- The lever joins a walking toy's right leg to its pelvis and passes the swing to a rocker and to the arm.
- Datum: hip axis; x outward from the robot's centre plane.
- Pelvis: bearing bore from x 14 to 3.1, 8.15 mm at its mouth, narrowing to 7.9. Above it a recess, floor at x 14, has sides leaning 12° each way, from a half width of 4.7 mm at 5.3 mm above the axis. These are the stops. Below them the recess runs on down round the bore, 9.4 mm wide.
- The torso's floor leaves room only to x 17.8.
- Leg: face at x 22.5, in a 10.4 mm round recess, with a 5.72 × 7.32 mm slot that runs 5 mm through into the hollow leg. At x 35.5 there is a 4.8 mm socket, 1 mm deep, with a 2.5 mm hole.
- Rocker fork: 4.2 mm gap at x 11.5, 19.5 mm above the axis.
- Arm crank: 3.84 mm slot, x 38.9 to 41.5, 36 mm above and 5 mm behind.
- Screws: 2.3 mm tapping; 10 mm long with a 10 mm washer head in the pelvis, 8 mm long in the leg.
- Loads: 160 N mm from the leg; 2.3 N at the crank.
- 100,000 a year.

The journal and both pins rub in plain bores and slots, so I injection mould the lever in acetal, which slides well. All pins are parallel to the hip axis, so a plain two-part mould forms them.

The arm is a flat bar from x 14.2 to 17.2. That clears the recess floor by 0.2 mm and the torso's floor by 0.6 mm. It is 7 mm wide, so its edges lie flat on the leaning stops at 12°.

Inward runs an 8 mm journal, with a pilot hole for a washer-head screw that keeps it in the pelvis. Outward, a 5.6 × 7.2 mm key turns the leg, and a 4.6 mm stem reaches the leg's socket for a second screw.

The rocker pin is 3.6 mm thick and sees 160 / 19.5 = 8 N. The crank's post is 3.6 mm at its tip and 4.1 mm at its root. There, 2.3 N × 23 mm = 53 N mm gives 8 MPa.

The model, in CadQuery:

```python
"""Right hip lever: the left one is drawn with x outward, then mirrored, so that outward is -x in the result."""

import math
import cadquery as cq

SLIM = 0.55  # degrees, on walls and on ribs, bosses and bores
LEAD = 0.3  # lead-in at the mouth of a bore
PILOT_D = 1.8
BOSS_D = 4.4
SPIGOT = 1
LEG_X = 35.5
SIDE = "YZ"  # sketches (y, z), heights along x


def taper(length, draft=SLIM):
    """How much a diameter changes over that length."""
    return 2 * abs(length) * math.tan(math.radians(draft))


def peg(at, d, start, end, draft=SLIM):
    """A round post, d across at start and narrowing toward its end (widening with a negative draft)."""
    length = abs(end - start)
    way = math.copysign(1, end - start)
    end_d = d - taper(length, draft)
    return cq.Workplane(
        obj=cq.Solid.makeCone(d / 2, end_d / 2, length, cq.Vector(start, *at), cq.Vector(way, 0, 0))
    )


def pilot(mouth, end, d=PILOT_D + 0.04):
    """A hole on the hip axis with a lead-in at its mouth."""
    way = math.copysign(1, end - mouth)
    end_d = d - taper(mouth - end)
    return (
        cq.Workplane("XY")
        .polyline([
            (mouth - way * 0.2, 0),
            (mouth - way * 0.2, d / 2 + LEAD + 0.2),
            (mouth + way * LEAD, d / 2),
            (end, end_d / 2),
            (end, 0),
        ])
        .close()
        .revolve(360, (0, 0, 0), (1, 0, 0))
    )


LEG_FACE = -13  # where the hip lever bears on the leg
KEY_WIDE, KEY_HIGH, KEY_DEEP = 5.6, 7.2, 5


def key(start, end):
    """The flats by which a hip lever turns its leg, about the hip axis."""
    profile = cq.Sketch().rect(KEY_WIDE, KEY_HIGH).vertices().fillet(1)
    return cq.Workplane(SIDE, origin=(start, 0, 0)).placeSketch(profile).extrude(end - start, taper=SLIM)


RECESS_X = 14
LEVER_X, LEVER_THICK, LEVER_HALF, LEVER_JOURNAL, LEVER_END = RECESS_X + 0.2, 3, 3.5, 8, 2.9
ROCKER_PIN_Z, ROCKER_PIN_D, ROCKER_ARM = 19.5, 3.6, 11.5
LEVER_POST = (5, 36)
LEVER_POST_D = 3.6
CRANK_FACE = 41.5


def lever_arm():
    """The flat arm, bent above the rocker pin toward the post."""
    bend_z = ROCKER_PIN_Z + 3
    post_y, post_z = LEVER_POST
    lean = math.atan2(post_y, post_z - bend_z)
    mitre = LEVER_HALF * math.tan(lean / 2)
    across, down = LEVER_HALF * math.cos(lean), LEVER_HALF * math.sin(lean)
    return (
        cq.Workplane(SIDE, origin=(LEVER_X, 0, 0))
        .polyline([
            (-LEVER_HALF, 0),
            (-LEVER_HALF, bend_z + mitre),
            (post_y - across, post_z + down),
            (post_y + across, post_z - down),
            (LEVER_HALF, bend_z - mitre),
            (LEVER_HALF, 0),
        ])
        .close()
        .extrude(LEVER_THICK)
    )


def make_left_hip_lever():
    """About the hip axis, with x as in the robot."""
    face = LEG_X + LEG_FACE
    post_end = (
        cq.Workplane(SIDE, origin=(LEVER_X, 0, 0))
        .moveTo(*LEVER_POST)
        .circle(LEVER_HALF + 0.2)
        .extrude(LEVER_THICK)
    )
    return (
        lever_arm()
        .union(post_end)
        .union(peg((0, 0), 9.1, LEVER_X, face))
        .union(key(face, face + KEY_DEEP))
        .union(peg((0, 0), BOSS_D + 0.2, face, LEG_X + SPIGOT))
        .union(peg(LEVER_POST, LEVER_POST_D, CRANK_FACE + 0.4, LEVER_X + 1, -SLIM))
        .union(peg((0, 0), LEVER_JOURNAL, LEVER_X, LEVER_END))
        .union(peg((0, ROCKER_PIN_Z), ROCKER_PIN_D, LEVER_X, ROCKER_ARM - 3.5))
        .cut(pilot(LEG_X + SPIGOT, LEVER_X + 4))
        .cut(pilot(LEVER_END, LEVER_X - 0.5))
    )


result = make_left_hip_lever().mirror("YZ")
```
